Three low-voltage coils of a transformer meet in one neutral point. This part joins them. Its datum is the middle coil's lead, at the top of the windings.

1. Three aluminium leads, each 31 mm wide, stand upright at x = 0 and ±222 mm, with their front faces in one plane. They end 130 mm up.
2. An aluminium neutral terminal, 40 mm wide, meets the part's front at x = 110 and also ends 130 mm up.
3. Other live terminals reach 70 mm up in front. Keep at least 12.5 mm from them.
4. A lug for the building's earth bond, 20 mm wide with one M8 bolt, must fit on the front between two coils.
5. Current: up to 312 A.
6. 600 a year, in dry indoor air.

A straight flat bar joins all three leads without a bend. I saw it from 40 x 6 mm aluminium 1350, the same family as the leads, so it welds to them. It carries 312 / 240 = 1.30 A/mm², and 1.68 beside the bolt hole.

At 487 mm long it passes the outer leads by 6 mm at each end, which gives the welds a ledge. Set from 96 to 136 mm up, it also stands 6 mm above the leads and the neutral terminal for the same reason, and 26 mm above the other terminals.

One 9 mm hole at x = -124 takes the bond's M8 bolt, between the left and middle coils and well away from the neutral terminal. Only the pad round this hole is tinned; the weld areas stay bare.

The part in CadQuery (millimetres):

```python
"""Neutral bar. Origin: its middle, 116 mm above the top of the windings. The front faces -y."""

import cadquery as cq

LEG_W = 95
WINDOW_W = 127
LEG_PITCH = LEG_W + WINDOW_W
LV_LEAD_W = 31
LV_BAR_T = 6
FINISH_X = 13
WELD_LAND = 6
NEUTRAL_H = 40
NEUTRAL_L = 2 * (LEG_PITCH + WELD_LAND) + LV_LEAD_W
BONDING_X = -LEG_PITCH / 2 - FINISH_X  # from the middle of the neutral bar
CLEARANCE = {6: 6.6, 8: 9, 10: 11, 12: 13.5}

result = (
    cq.Workplane("XY")
    .box(NEUTRAL_L, LV_BAR_T, NEUTRAL_H)
    .faces("<Y")
    .workplane(origin=(BONDING_X, 0, 0))
    .hole(CLEARANCE[8])
)
```
